Two circuit boards have to stand above the front castors of a sorting robot. Positions are from the robot's middle, with the front at −y.

The shelf rests on two flat-topped castor housings, 67 mm across, at x ±120, y −160. Each has four M4 castor screws on a 34 mm square, one axis of which points at the robot's middle. The housings' own M4 screws lie 49 mm from their centres: one straight towards the robot's middle, the others 100 degrees to either side of it. All must be reached from above with the shelf in place.

The boards stand on M3 standoffs that press into 4.2 mm holes. One board needs them at x 9 and 111, y −108 and −172. The other needs them at x −131 and −9, y −108 and −180, with a fifth at −83, −128.

Keep within a radius of 240 mm and in front of y −100. The boards weigh under 0.5 kg together. One shelf a robot.

The housings' tops are level and the standoffs give the boards their height, so a flat sheet is enough. It is laser cut from 2 mm 5052 and not bent.

The castor screws hold it: they pass through 4.5 mm holes in the shelf and need no partners of their own. Between the housings about 173 mm hang free. With 5 N in the middle, the 88 mm wide sheet sags by some 0.13 mm, so it needs no folded edge.

The outline runs from y −190 to −102 and to x ±152, cut by a 230 mm radius at the front corners. That leaves the housings' two outer screws uncovered. The third, on the side of the robot's middle, lies under the sheet, so a 9 mm hole lets its head and the driver through.

The nine standoff holes are 4.2 mm. The outermost, near the front corner, still has 5 mm of sheet outside it.

The model, in CadQuery:

```python
"""Board shelf. Lies on the two front cups, under their castors' screws."""

import math
import cadquery as cq

CASTOR_AT = (120, 160)
CASTOR_PITCH = 34
WELL_EAR_R = 49
WELL_EARS = (80, 180, 280)
SHELF_T, SHELF_X, SHELF_Y, SHELF_R, SHELF_ACCESS = 2, 152, (-190, -102), 230, 9
BOARD_EDGE = (5, 4)
CONTROLLER, CONTROLLER_AT, POWER, POWER_AT, POWER_PROP = (112, 72), (60, -140), (132, 80), (-70, -144), (-13, 16)
CLEAR = {3: 3.4, 4: 4.5, 5: 5.5, 6: 6.6}
STANDOFF_HOLE = 4.2


def four(x, y):
    return [(x, y), (-x, y), (-x, -y), (x, -y)]


def polar(r, angle):
    return r * math.cos(math.radians(angle)), r * math.sin(math.radians(angle))


def moved(place, points):
    return [(place * cq.Location(cq.Vector(*point))).toTuple()[0][:2] for point in points]


def board_holes(size):
    return four(size[0] / 2 - BOARD_EDGE[0], size[1] / 2 - BOARD_EDGE[1])


CASTORS = four(*CASTOR_AT)  # two at the rear, then two at the front
WELLS = [
    cq.Location(cq.Vector(x, y), cq.Vector(0, 0, 1), math.degrees(math.atan2(y, x))) for x, y in CASTORS
]  # a cup's x points away from the robot's middle
WELL_SCREWS, CASTOR_SCREWS = [polar(WELL_EAR_R, angle) for angle in WELL_EARS], four(CASTOR_PITCH / 2, CASTOR_PITCH / 2)
POWER_HOLES = board_holes(POWER) + [POWER_PROP]
STANDOFFS = moved(cq.Location(cq.Vector(*CONTROLLER_AT)), board_holes(CONTROLLER)) + moved(
    cq.Location(cq.Vector(*POWER_AT)), POWER_HOLES
)

shelf = (
    cq.Workplane("XY")
    .center(0, sum(SHELF_Y) / 2)
    .rect(2 * SHELF_X, SHELF_Y[1] - SHELF_Y[0])
    .extrude(SHELF_T)
    .edges("|Z and >Y")
    .fillet(5)
    .intersect(cq.Workplane("XY").circle(SHELF_R).extrude(SHELF_T))
)
for well in WELLS[2:]:
    for places, d in ((CASTOR_SCREWS, CLEAR[4]), (WELL_SCREWS[1:2], SHELF_ACCESS)):
        shelf = shelf.faces(">Z").workplane(origin=(0, 0, 0)).pushPoints(moved(well, places)).hole(d)
shelf = shelf.faces(">Z").workplane(origin=(0, 0, 0)).pushPoints(STANDOFFS).hole(STANDOFF_HOLE)

result = shelf
```
